Twelve M3 screws hold a robot's arm to its shoulder reducer. Their heads lie in the arm's top face, where dust and dropped parts would collect around them. Design a lid for them.

The arm has a round recess, Ø91 and 3.1 mm deep, centred on the shoulder axis. The screw heads sit on an 84 mm circle and end 0.4 mm below the recess floor. In the floor are three M3 threads on a 52 mm circle, equally spaced, one of them pointing along the arm.

Nothing may stand above the arm's top face, because a protective sheet may be stuck across. The lid carries no load beyond a hand leaning on it. It must come off with a key when the reducer is serviced. Surroundings are dry and indoors; 1,200 a year.

A flat disc is enough, so it is laser-cut from 5052 sheet, deburred and anodised.

The sheet is 2.5 mm thick. In the 3.1 mm recess it ends 0.6 mm below the arm's face. It rests on the recess floor and clears the reducer's screw heads by the 0.4 mm they are sunk.

Sheet of 3.04 mm would lie nearly flush, 0.06 mm below the face. That is too little: such sheet varies by about 0.1 mm either way, and a lid of 3.14 mm would stand 0.04 mm proud. With the same variation the thickest lid of 2.5 mm sheet is 2.6 mm and ends 0.5 mm below the face. A protective sheet stuck across has to span that shallow step.

The disc is Ø90.5, which leaves 0.25 mm all round. It needs no closer fit, because the screws place it and it locates nothing.

Three holes on the 52 mm circle are drilled and countersunk in a jig. The countersinks are 6.8 mm across and 1.7 mm deep, so flat-headed M3 screws end below the surface, with 0.8 mm of metal left under the countersinks. Three screws hold a disc this size flat, and removing them opens all twelve reducer screws at once.

The part in CadQuery (millimetres):

```python
"""Shoulder bolt cap."""

import math
import cadquery as cq

CLEAR = {3: 3.4, 4: 4.5, 5: 5.5, 6: 6.6, 8: 9, 10: 11}
SINK_D = 6.8


def ring_of(d, count, start=0.0, centre=(0, 0)):
    turns = [math.radians(start + 360 * k / count) for k in range(count)]
    return [(centre[0] + d / 2 * math.cos(t), centre[1] + d / 2 * math.sin(t)) for t in turns]


GEAR_1_D = 90
CAP_T = 2.5  # even the thickest sheet ends below the arm's face
CAP_PLAY = 0.5
CAP_SHOULDER = GEAR_1_D + 1
CAP_SCREWS = ring_of(52, 3)

recess = CAP_SHOULDER

result = (
    cq.Workplane("XY")
    .circle((recess - CAP_PLAY) / 2)
    .extrude(CAP_T)
    .faces(">Z")
    .workplane(origin=(0, 0, CAP_T))
    .pushPoints(CAP_SCREWS)
    .cskHole(CLEAR[3], SINK_D, 90)
)
```
